A test rover's battery is reached through an opening in its flat deck, and this cover closes it against sand and splashes. Two are needed a year.

Measured from the opening's centre, x forward:
- The opening is 188 mm along x and 216 mm along y, with 5 mm corners.
- A foam seal, 14 mm wide and 3 mm thick, surrounds it. It works squeezed to 2 mm, on 6 mm spacers at the screws.
- The deck has M3 threads at x ±30.2 and ±90.5 on y ±114.5, and at y ±38.2 on x ±100.5.
- A panel hinge stands on the deck from x = 110 forward.
- Someone may lean on the middle with 100 N.
- A decorative film is bonded on top, so the upper face must be flat.

The cover must press a foam ring evenly and otherwise stay light. I make it a flat plate, laser-cut from 1.52 mm 5052 sheet and deburred. A folded rim would add stiffness, but the spacers already set the foam's height and the film wants a plain face.

It laps the opening by 14 mm all round, the full width of the foam, which makes it 216 × 244 mm. Its front edge is then 108 mm from the centre, 2 mm short of the hinge.

Twelve 3.4 mm holes follow the deck's threads. The widest gap between screws along a side is 76 mm, so the thin sheet has little length in which to lift off the foam. A 100 N hand bows the middle by about 2 mm (0.13 × 100 × 201² / (70,000 × 1.52³)), which springs back. The plate weighs about 0.2 kg.

The model, in build123d:

```python
"""Battery hatch. x and y are the rover's own, so the opening's centre lies at x = -279, y = 13; z = 0 is the plate's underside."""

import math
from build123d import *

UP = (0, 0, 1)


def grid(xs, ys, *z):
    return [(x, y, *z) for x in xs for y in ys]


def both(*values):
    return [s * v for v in values for s in (-1, 1)]


skin_t = 1.52
battery_x = -279
tray_x = 80
bay_x = 314
hatches = {"Battery hatch": (battery_x, 188), "Electronics hatch": (tray_x, 242), "Instrument hatch": (bay_x, 114)}  # middle and length of each opening in the deck
hatch_y, hatch_w, hatch_lap, hatch_gauge, hatch_pitch, hatch_inset = 13, 216, 14, 6.5, 85, 10


def outline(corners):
    """A polygon; a corner's third number is its radius."""
    with BuildSketch() as sketch:
        with BuildLine():
            Polyline(*[c[:2] for c in corners], close=True)
        make_face()
        for x, y, *radius in corners:
            if radius:
                fillet(sketch.vertices().sort_by_distance((x, y, 0))[0], radius[0])
    return sketch.sketch


def pierced(shape, holes):
    """A flat blank with round holes, given as {diameter: places}."""
    with BuildSketch() as sketch:
        add(shape)
        for d, spots in holes.items():
            with Locations(*[p[:2] for p in spots]):
                Circle(d / 2, mode=Mode.SUBTRACT)
    return sketch.sketch


def rectangle(l, w, x=0, y=0, r=None):
    return outline([(x + a * l / 2, y + b * w / 2, *([r] if r else [])) for a, b in ((-1, -1), (1, -1), (1, 1), (-1, 1))])


def hatch_screws(name):
    """Evenly along all four sides; the rows stop short of the corners, where the panel's hinges would be in the driver's way."""
    def spread(middle, span):
        gaps = math.ceil(span / hatch_pitch)
        return [middle + span * (k / gaps - 0.5) for k in range(gaps + 1)]
    x, length = hatches[name]
    span, ys = length + 2 * hatch_gauge, spread(hatch_y, hatch_w + 2 * hatch_gauge)
    return grid(spread(x, span - 2 * hatch_inset), (ys[0], ys[-1])) + grid([x + u for u in both(span / 2)], ys[1:-1])


def hatchway(name, lap=0):
    x, length = hatches[name]
    return rectangle(length + 2 * lap, hatch_w + 2 * lap, x, hatch_y, 5)


def hatch_blank(name, hole=3.4):
    return pierced(hatchway(name, hatch_lap), {hole: hatch_screws(name)})


name = "Battery hatch"
blank = hatch_blank(name)
thickness = skin_t

with BuildPart() as piece:
    extrude(blank, thickness, dir=UP)

result = piece.part
```
